- Carries heat from a row of power transistors to an aluminium bar.
- Datum: board centre, x along the row, in mm.
- Transistor row: from y = 14.6 to 20.6, along the board's 52 mm length.
- Bar: from y = 11.5 to 20.5 and x = -25.5 to 25.5, parallel to the board.
- Gap from transistor tops to bar: about 1.03.
- Two soft grommets, 6 in diameter, stand in the gap at (±15.25, 15.25). They must stay free to move.
- Heat: up to 7 W lasting, in air up to 40 °C.
- The transistor cases are live, the bar has only a thin anodised layer, and heights vary slightly.
- 4,000 a year.

Uneven, live transistor tops need a soft insulator, so I use silicone gap filler of 6 W/(m K), die cut from sheet.

It is 1.2 mm thick. The 1.03 mm gap squeezes it by a seventh, enough to take up height differences without pressing hard on the board.

The pad runs 50 mm along the row and from y = 14.6 to 20.5, flush with the bar's edge. Two notches leave at least 0.4 mm round each grommet. A strip 1.85 mm wide passes behind each notch, so the three contact areas stay one piece and are laid in one go.

About 240 mm² remains. With the heat spread over all of it, the drop is 7 x 0.00103 / (6 x 0.00024) = 5 K. It will be more under each transistor, since they don't fill the row.

The part in CadQuery (millimetres):

```python
"""Spreader thermal pad."""

import cadquery as cq

STACK = 30.5  # the standard 30.5 x 30.5 stack, M3
GROMMET_D = 6
POWER_L = 52
FET_Y, FET_W = 17.6, 6  # the transistors stand in a row along each side of a power board, on both faces
SPREADER_Y = (11.5, 20.5)
SPREADER_PAD_T = 1.2


def thermal_pad_outline():
    """Over one row of transistors, notched round two grommets."""
    low, high, notch = FET_Y - FET_W / 2, SPREADER_Y[1], GROMMET_D / 2 + 0.4
    half = [(POWER_L / 2 - 1, high), (POWER_L / 2 - 1, low), (STACK / 2 + notch, low), (STACK / 2 + notch, STACK / 2 + notch),
            (STACK / 2 - notch, STACK / 2 + notch), (STACK / 2 - notch, low)]
    return half + [(-x, y) for x, y in half[::-1]]


thick = SPREADER_PAD_T

result = cq.Workplane("XY").polyline(thermal_pad_outline()).close().extrude(thick)
```
